- Closes the front end of a rack unit's roof, just behind the front plates, and ties the thin side walls to the inner partitions there when the main lid is off.
- Datum: x from the unit's middle, y backwards from the rear face of the front plates.
- It rests on four flanges at one height: side walls, x = 209 to 224 on both sides; partitions, x = -76 to -57.5 and 69 to 87.5.
- The main lid starts at y = 45.5. Its top lies 1.5 mm above the flanges, and the two surfaces should run level.
- Another unit may slide in closely above, so nothing may stand proud.
- Must come off from above for repair.
- Indoor air; no load beyond handling.
- 1,000 a year.

A level surface with the lid fixes the thickness at 1.5 mm, so this is a flat strip of galvanised steel, punched from sheet. No folds are needed, as the flanges below carry it. It is 448 mm wide, the full width over the walls, and 45 mm deep, which leaves a 0.5 mm gap to the lid.

Eight M3 screws hold it, two on each flange, at x = ±217, -68.5 and 76.5. The two in a pair stand at y = 19 and 30, so a wall or partition cannot turn about a single screw.

The heads must not stand proud in such thin sheet. Small-head countersunk screws need a sink only 5.5 mm across and 1.1 mm deep, which leaves 0.4 mm of straight hole below the cone.

The model, in CadQuery:

```python
"""Top strip."""

import cadquery as cq

HALF = 224
HEIGHT = 176
T = 1.5
ROOF = HEIGHT - T
LID_HOLE_X = 217
STRIP_END = 45
STRIP_SCREW_Y = (19, 30)
BAYS = (-61.5, 83.5)
POST_X = [bay - 7 for bay in BAYS]
SHEET_SINK = 5.5

STRIP_SCREWS = [(x, y) for x in (-LID_HOLE_X, *POST_X, LID_HOLE_X) for y in STRIP_SCREW_Y]


strip = (
    cq.Workplane("XY", origin=(0, 0, ROOF))
    .box(2 * HALF, STRIP_END, T, centered=(True, False, False))
    .faces(">Z")
    .workplane(origin=(0, 0, HEIGHT))
    .pushPoints(STRIP_SCREWS)
    .cskHole(3.3, SHEET_SINK, 90)
)

result = strip
```
